- When the one-piece plastic body of a robot is lowered over its steel mast, this piece centres the neck on the mast. It carries no weight.
- Datum: mast axis, x left, y rear, mm.
- Neck: ABS, oval outside, 108 to each side, 72 to the front and 83 to the rear. A ledge inside it follows that outline 3 mm in; the piece is bonded there.
- Mast: four upright hexagon posts, 10 across flats, 25 high, at (±48, ±36). They enter from below, out of the fitter's sight.
- A cable bundle rises through a 50 mm opening on the axis.
- A panel connector with a 16 mm thread and a 19 mm nut sits at (0, 61), its plug joined from above.
- The body comes off for service, so the fit must stay free.
- Quantity: 200 a year.

Bonding to an ABS neck calls for the same plastic. A flat piece with an oval outline and a few holes is routed from 5 mm sheet, so it needs no tool of its own.

The outline lies 3.2 mm inside the neck's skin, leaving 0.2 mm to the ledge for glue. The four post holes do the centring. A 10 mm hexagon measures 11.5 mm over its corners, so 12 mm holes leave about 0.2 mm all round: close enough to centre the neck, and free enough to lift off again.

Each hole is countersunk to 15 mm on the underside. The fitter can't see the posts as the body comes down, and the cones guide them in.

The cable hole is 56 mm, wider than the opening below, so the bundle bears on that opening and not on this ring. The connector's hole is 16.4 mm, with about 10 mm of plastic behind it.

CAD program (build123d, mm):

```python
"""Neck ring. Bonded into the neck's rebate. It slides over the mast's four posts, which so centre the body under the head."""

import functools
import math
from build123d import *

SIDES = (1, -1)  # the robot's left (+x) and right; it looks to -y
WALL = 3
BOND = 0.2
SEAM_Y, NECK_Z = -15, 614  # two halves, bonded at a seam that is filled and painted over
BELLY = ((70, 190, 131, 156), (100, 209, 145, 175), (160, 238, 165, 201), (220, 247, 172, 209), (280, 240, 167, 203), (340, 218, 152, 184),
         (400, 183, 129, 156), (460, 152, 107, 131), (520, 129, 87, 110), (580, 114, 69, 97), (640, 105, 58, 90))
NECK_RING, RING_HOLE, RING_LEAD_IN, PANEL_PLUG_Y, PANEL_PLUG_D = 5, 12, 1.5, 56, 16
GAP = 0.5
MAST_Y = -5
NECK_HOLE = 50
NECK_SCREWS = [(x * 48, y * 36) for x in SIDES for y in SIDES]  # the mast's four posts, on a circle of 120


@functools.cache
def curvatures(places, sizes):
    """Of a natural cubic spline, at its knots."""
    steps, bend = [b - a for a, b in zip(places, places[1:])], [0] * len(places)
    slopes = [(b - a) / h for a, b, h in zip(sizes, sizes[1:], steps)]
    for i in list(range(1, len(steps))) * 20:
        bend[i] = (6 * (slopes[i] - slopes[i - 1]) - steps[i - 1] * bend[i - 1] - steps[i] * bend[i + 1]) / (2 * (steps[i - 1] + steps[i]))
    return bend


def smooth(rows, at):
    """The sizes at a place between the rows."""
    places, *columns = zip(*rows)
    k = max(0, min(len(rows) - 2, sum(place <= at for place in places) - 1))
    step = places[k + 1] - places[k]
    t, bends = (at - places[k]) / step, [curvatures(places, size) for size in columns]
    return [size[k] * (1 - t) + size[k + 1] * t - step ** 2 / 6 * t * (1 - t) * ((2 - t) * bend[k] + (1 + t) * bend[k + 1]) for size, bend in zip(columns, bends)]


def between(first, last, count):
    return [first + (last - first) * k / count for k in range(count + 1)]


def loop(points):
    """A smooth closed line through the points."""
    return Wire([Edge.make_spline(points, periodic=True, parameters=list(range(len(points) + 1)))])


def outward(spot, s, t, step=1e-4):
    """The normal of the surface spot(s, t), where s runs along a form and t anticlockwise round it."""
    return (spot(s, t + step) - spot(s, t - step)).cross(spot(s + step, t) - spot(s - step, t)).normalized()


def belly_spot(side, z, t):
    """side: -1 the front, 1 the rear, whose middle lies at t = pi."""
    wide, front, rear = smooth(BELLY, z)
    return Vector(side * wide * math.sin(t), SEAM_Y - side * (rear if side > 0 else front) * math.cos(t), z)


def belly_under(side, z, t, inset):
    """So far under the belly's skin."""
    return belly_spot(side, z, t) - outward(functools.partial(belly_spot, side), z, t) * inset


def ring_outline(inset):
    """So far inside the neck's top."""
    rim = [belly_under(side, NECK_Z + GAP, t, inset) for side in SIDES for t in between(math.pi / 2, 1.5 * math.pi, 24)[:-1]]
    return Face(loop([(point.X, point.Y) for point in rim]))


with BuildPart() as ring:
    extrude(Pos(0, -MAST_Y) * ring_outline(WALL + BOND), NECK_RING, dir=(0, 0, 1))
    Hole(NECK_HOLE / 2 + 3)
    with Locations((0, PANEL_PLUG_Y - MAST_Y)):
        Hole(PANEL_PLUG_D / 2 + 0.2)
    with Locations(*[Plane((x, y, 0), z_dir=(0, 0, -1)) for x, y in NECK_SCREWS]):
        CounterSinkHole(RING_HOLE / 2, RING_HOLE / 2 + RING_LEAD_IN, counter_sink_angle=90)

result = ring.part
```
